Design the metal centre of a 150 mm drive wheel for an indoor truck. A polyurethane tyre band, 126.2 in bore and 50 wide, will be bonded onto it.

Positions run outward from the wheel's inner face:
- The axle has a 22 mm seat that ends at 41.5, with a 6 mm key 14 long, its middle at 32. An M16 thread follows, with a nut and a 30 mm washer.
- A spacer on the axle, 32 in diameter, ends at 22; the wheel is clamped against it.
- The bearing housing, 61 in diameter, does not turn and reaches 20.5 into the wheel.
- Load: up to 900 N on the tyre. Torque is 17 N m steady and 45 N m at peak, both ways.
- The wheel must come off its axle for a tyre change.
- 120 a year, on dusty concrete.

The housing reaches into the wheel, so the core is a rim with a web set off centre. That keeps the tyre close to the bearings. It is turned from an S355 billet, since every surface but the keyway is round and 120 a year wouldn't repay a casting pattern.

The rim is 126 outside and 106 inside, 10 mm thick, and the full 50 wide for the bond. The web runs from 22 to 42. Its inner face meets the spacer and clears the housing by 1.5. Its outer face stands 0.5 beyond the end of the axle's seat, so the washer clamps the web and not the shoulder.

The keyway is broached through the web, 6 wide and 2.8 deep. At peak the key pushes with 45 / 0.011 = 4.1 kN on about 8 x 2.5 mm of straight flank, or 205 MPa. S355 bears that, since it still yields at 295 MPa in a bar this thick; S235 would yield at 195. Zinc plating covers the core, with the fits and the rim's outer face masked. The tyre is bonded to bare, blasted steel, since on zinc it would hold no better than the plating does.

The model, in build123d:

```python
"""Wheel core."""

from build123d import *

PLATE = 10
LEAD_IN = 0.5
WHEEL_W = 50
CORE_D = 126
CORE_RECESS = 106
HUB_BEARING = (25, 52, 15)
SPACER_L = 8
HOUSING_FLANGE = (82, 8)
BEARING_A = PLATE + HOUSING_FLANGE[1]
BEARING_B = BEARING_A + HUB_BEARING[2] + SPACER_L
CLIP_AT = BEARING_B + HUB_BEARING[2]
WEB_AT, WEB_L, WHEEL_AT = CLIP_AT + SPACER_L, 20, 42
INPUT_D = 16
WHEEL_BORE = 22
KEYS = {"input": (5, 20, 3, INPUT_D, -12), "wheel": (6, 14, 3.5, WHEEL_BORE, WEB_AT + WEB_L / 2)}  # DIN 6885: width, length, depth, shaft, place


def outline(corners):
    """A polygon; a corner's third value is its radius."""
    points = [c[:2] for c in corners]
    turning = sum(a[0] * b[1] - a[1] * b[0] for a, b in zip(points, points[1:] + points[:1]))
    with BuildSketch() as sketch:
        Polygon(*(points if turning > 0 else points[::-1]), align=None)
        for u, v, *radius in corners:
            if radius and radius[0]:
                fillet(sketch.vertices().sort_by_distance((u, v, 0))[0], radius[0])
    return sketch.sketch


def turn(profile):
    """Revolves a profile of (radius, z) about the z axis."""
    revolve(Plane.XZ * outline(profile), Axis.Z)


def block(x, y, z, mode=Mode.ADD):
    """A box between two x, two y and two z."""
    with Locations((sum(x) / 2, sum(y) / 2, sum(z) / 2)):
        Box(*(abs(b - a) for a, b in (x, y, z)), mode=mode)


def rim(r, z, dr, dz, size=LEAD_IN):
    """The two ends of a chamfer at the corner (r, z), reached along the radius and left along the axis."""
    return [(r + dr * size, z), (r, z + dz * size)]


CORE_WEB = (WEB_AT - WHEEL_AT, WEB_AT - WHEEL_AT + WEB_L)
CORE_PROFILE = [*rim(CORE_D / 2, 0, -1, 1, 1), *rim(CORE_D / 2, WHEEL_W, -1, -1, 1)[::-1], *rim(CORE_RECESS / 2, WHEEL_W, 1, -1, 1), (CORE_RECESS / 2, CORE_WEB[1]), *rim(WHEEL_BORE / 2, CORE_WEB[1], 1, -1),
                *rim(WHEEL_BORE / 2, CORE_WEB[0], 1, 1)[::-1], (CORE_RECESS / 2, CORE_WEB[0]), *rim(CORE_RECESS / 2, 0, 1, 1, 1)[::-1]]
HUB_KEYWAY = WHEEL_BORE / 2 + 2.8  # DIN 6885

with BuildPart() as core:
    turn(CORE_PROFILE)
    block((0, HUB_KEYWAY), (-KEYS["wheel"][0] / 2, KEYS["wheel"][0] / 2), CORE_WEB, Mode.SUBTRACT)

result = core.part
```
